- Job: a foot under the base frame of a measuring machine. It passes the load of one levelling jack into the floor.
- Above it: the flat underside of a rectangular steel tube, 101.6 mm wide with 4.76 mm walls and 9.5 mm corner radii. The jack stands on top of the tube, straight above the foot's centre.
- Load: up to 50 kN, steady and downward.
- Floor: concrete, which should see no more than 3 MPa.
- Skirt panels hang 9 mm below the tube's underside. They must clear the floor by at least 8 mm.
- Environment: indoors; the floor is mopped.
- Needed: 100 a year.

The foot must spread 50 kN and lift the frame. It is a 160 mm square of mild steel plate, laser-cut, welded under the tube and powder coated with the frame.

The area brings the floor pressure to 50,000 / 160² = 2.0 MPa. The plate stands out 29 mm on each side of the tube, which also leaves a ledge for the weld. Bending at the tube's edge is 3 × 2.0 × 29² / 19² = 14 MPa, so strength doesn't set the thickness.

The skirt does. Plate of 15.9 mm would leave it 6.9 mm above the floor; 19.05 mm leaves 10. The corners are rounded to 10 mm. There are no holes, since the machine's weight keeps it in place.

The model, in build123d:

```python
"""Floor plate."""

import math
from build123d import *

FLANGE_T = 19.05
FLOOR_PLATE = 160


def path(points, radii):
    """The edges of a line through points whose inner corners are rounded."""
    points, edges = [Vector(*p) for p in points], []
    last = points[0]
    for before, corner, after, r in zip(points, points[1:], points[2:], radii):
        a, b = (before - corner).normalized(), (after - corner).normalized()
        half = math.radians(a.get_angle(b)) / 2
        start, stop = corner + a * (r / math.tan(half)), corner + b * (r / math.tan(half))
        if (start - last).length > 1e-6:
            edges.append(Edge.make_line(last, start))
        if r:
            edges.append(Edge.make_three_point_arc(start, corner + (a + b).normalized() * (r / math.sin(half) - r), stop))
        last = stop
    return edges + ([Edge.make_line(last, points[-1])] if (points[-1] - last).length > 1e-6 else [])


def outline(points, radii, plane=Plane.XY):
    """A closed face through points, with a radius at each of them."""
    start = (Vector(*points[0]) + Vector(*points[-1])) / 2
    face = Face(Wire(path([tuple(start), *points, tuple(start)], radii)))
    return plane * (face if face.normal_at().Z > 0 else -face)


def box(xs, ys, r=0, plane=Plane.XY):
    return outline([(xs[0], ys[0]), (xs[1], ys[0]), (xs[1], ys[1]), (xs[0], ys[1])], [r] * 4, plane)


def both(half):
    return -half, half


with BuildPart() as part:
    extrude(box(both(FLOOR_PLATE / 2), both(FLOOR_PLATE / 2), 10), FLANGE_T)

result = part.part
```
